Air carries film trim from left to right through two pipes in line. This tube bridges the gap between them, which changes with the web's width. Datum: the left pipe's end face.

- Both pipes: bore 84.9 mm.
- The right pipe's end stands at 850 mm and must be settable by hand to anywhere up to 955 mm, and not beyond.
- Each pipe has an M6 set screw 7 mm inside its end. The left one is left tight.
- The left pipe's inlet is cut away from 59 mm inside its end. A sloping sheet tongue in it narrows from 82 mm wide, 61 mm inside, to 76 mm wide, 9.5 mm inside.
- The right pipe's inlet begins 141 mm inside its end.
- Film must not catch on the way through.
- 40 a year.

The tube slides inside both pipes, so its outside is turned to 84.5 mm, 0.4 mm under their bore. The bore is 80 mm. Stainless 304 stays smooth without a coating that sliding would wear off.

It is 1033 mm long: 49 mm in the left pipe and, with the pipes closed up, 134 mm in the right one. Both ends stop short of the inlets. Drawn out by 105 mm, it still has 29 mm in the right pipe.

Trim meets this tube's left end, so the bore opens there to 83.5 mm over 10 mm. That leaves a step of only 0.7 mm. It also makes room for the tongue, which is 80.6 mm wide at that point and would foul a plain 80 mm bore.

Near the right end a groove 6.5 mm wide, 0.8 mm deep and 111.5 mm long takes the right pipe's screw. Its ends limit the travel, and the screw clamps on its floor, where 1.45 mm of wall remains.

The model, in FreeCAD:

```python
"""Middle trim tube, along z from left to right; the left pipe's end face is at z = -376."""

import FreeCAD as App
import Part
from FreeCAD import Vector


def about(size, middle=0):
    return middle - size / 2, middle + size / 2


TRIM_COLLARS = (-383, 481)  # the left and right pipes' set screws, with the pipes closed up
TRIM_MIDDLE, TRIM_MIDDLE_X, TRIM_FUNNEL = (84.5, 80), (-425, 608), (83.5, 10)  # it slides in the pipes; its bore is led in for the trim
TRIM_TRAVELS, TRIM_GROOVE = (105, 40), (6.5, 0.8)  # the right pipe's travel along this tube, which the groove's ends limit; the 40 is not used here


def tube(d, inside, span):
    base, length = Vector(0, 0, span[0]), span[1] - span[0]
    return Part.makeCylinder(d / 2, length, base).cut(Part.makeCylinder(inside / 2, length, base))


def trim_groove(screw, travel):
    """Width, length and corner radius of the groove that a set screw's tip runs in."""
    return about(TRIM_GROOVE[0]), about(travel + TRIM_GROOVE[0], screw + travel / 2), 3


def make_middle_trim_tube():
    (d, inside), (mouth, depth), start = TRIM_MIDDLE, TRIM_FUNNEL, TRIM_MIDDLE_X[0]
    pipe = tube(d, inside, TRIM_MIDDLE_X)
    pipe = pipe.cut(Part.makeCone(mouth / 2, inside / 2, depth, Vector(0, 0, start)))

    y, z, radius = trim_groove(TRIM_COLLARS[1], TRIM_TRAVELS[0])
    groove = Part.makeBox(d / 2 + TRIM_GROOVE[1], y[1] - y[0], z[1] - z[0], Vector(-d, y[0], z[0]))
    corners = [e for e in groove.Edges if e.BoundBox.XLength > 1]
    return pipe.cut(groove.makeFillet(radius, corners))


result = make_middle_trim_tube()
Part.show(result)
```
